- Job: carry a turbocharger shaft on oil, radially and endwise, inside a fixed housing.
- Shaft: two Ø8.97 journals, each about 6 mm long, near the ends of a 28 mm span between two Ø16.7 thrust faces. Datum: the middle of that span.
- Housing bore: Ø17.
- A fixed Ø4.98 pin points inward 2 mm from the datum towards the compressor. It reaches to 5 mm from the axis and must hold the sleeve against turning and sliding. Oil arrives opposite the pin.
- Speed 145,000 rpm, clockwise seen from the compressor; thrust 200 N either way.
- Engine oil at 2 to 4.5 bar, about 150 °C; at most 2.5 litres a minute.
- 20,000 a year.

At this speed everything must ride on oil, so the clearances come first: 0.03 mm on the journals, 0.08 mm in the housing and 0.06 mm endwise. The sleeve is therefore 9 mm inside, 16.92 mm outside and 27.94 mm long. Phosphor bronze tolerates brief contact at starting.

A recess of 16 mm diameter between two 7 mm lands collects the oil. One 1.2 mm hole meters it inward: about 1.4 litres a minute at 4.5 bar. Four grooves carry it along the bore and across both end faces. Beside each face groove a ramp, nearly 0.02 mm deep and 4.75 mm long, rises the way the shaft turns and builds the thrust film.

The pin's hole is 5 mm, countersunk to 6 mm so that the pin finds it. The blank is turned, drilled and broached; then bore and faces are ground true to each other and the ramps are cut.

The part in CadQuery (millimetres):

```python
"""Bearing sleeve."""

import cadquery as cq

SMALL_EDGE = 0.25
LEAD_IN = 1
BORE, SPAN = 17, 28  # span: between the rotor's two thrust faces
JOURNAL = 9
OUTER_FILM = 0.08
END_FLOAT = 0.06
LAND, GALLERY_D, OIL_GROOVES, OIL_GROOVE_W, OIL_GROOVE_H = 7, 16, 4, 1.5, 0.3
OIL_HOLE = 1.2  # keeps the flow to about half of what the drain can take away
RAMP_L, RAMP_H = 5.5, 0.02  # the oil wedge on each thrust pad
PIN_HOLE = 5
PIN_MOUTH = 6
PIN_OFF = 2  # from the sleeve's middle: on its setting mandrel, a sleeve with its ramps the wrong way takes no pin

half, outer = (SPAN - END_FLOAT) / 2, (BORE - OUTER_FILM) / 2
sleeve = (
    cq.Workplane("XZ")
    .polyline([(JOURNAL / 2, 0), (GALLERY_D / 2, 0), (GALLERY_D / 2, half - LAND - LEAD_IN), (outer, half - LAND),
               (outer, half - SMALL_EDGE), (outer - SMALL_EDGE, half), (JOURNAL / 2 + SMALL_EDGE, half),
               (JOURNAL / 2, half - SMALL_EDGE)])
    .close()
    .revolve(360, (0, 0), (0, 1))
)

# oil grooves along the bore and across the thrust face
bore_grooves = (
    cq.Workplane("XY")
    .polarArray(JOURNAL / 2, 0, 360, OIL_GROOVES)
    .box(2 * OIL_GROOVE_H, OIL_GROOVE_W, SPAN)
)
face_grooves = (
    cq.Workplane("XY", origin=(0, 0, half))
    .polarArray(JOURNAL / 2, 0, 360, OIL_GROOVES)
    .box(JOURNAL, OIL_GROOVE_W, 2 * OIL_GROOVE_H)
)
sleeve = sleeve.cut(bore_grooves).cut(face_grooves)

# ramps that rise the way the rotor turns
ramp = (
    cq.Workplane("YZ")
    .polyline([(0, half), (0, half - RAMP_H), (-RAMP_L, half)])
    .close()
    .extrude(outer)
)
for i in range(OIL_GROOVES):
    sleeve = sleeve.cut(ramp.rotate((0, 0, 0), (0, 0, 1), i * 360 / OIL_GROOVES))

sleeve = sleeve.mirror("XY", (0, 0, 0), union=True)

sleeve = (
    sleeve
    .copyWorkplane(cq.Workplane("YZ", origin=(GALLERY_D / 2, 0, PIN_OFF)))
    .cskHole(PIN_HOLE, PIN_MOUTH, 90, depth=outer)
    .copyWorkplane(cq.Workplane("ZY", origin=(-GALLERY_D / 2, 0, PIN_OFF)))
    .hole(OIL_HOLE, outer)
)

result = sleeve
```
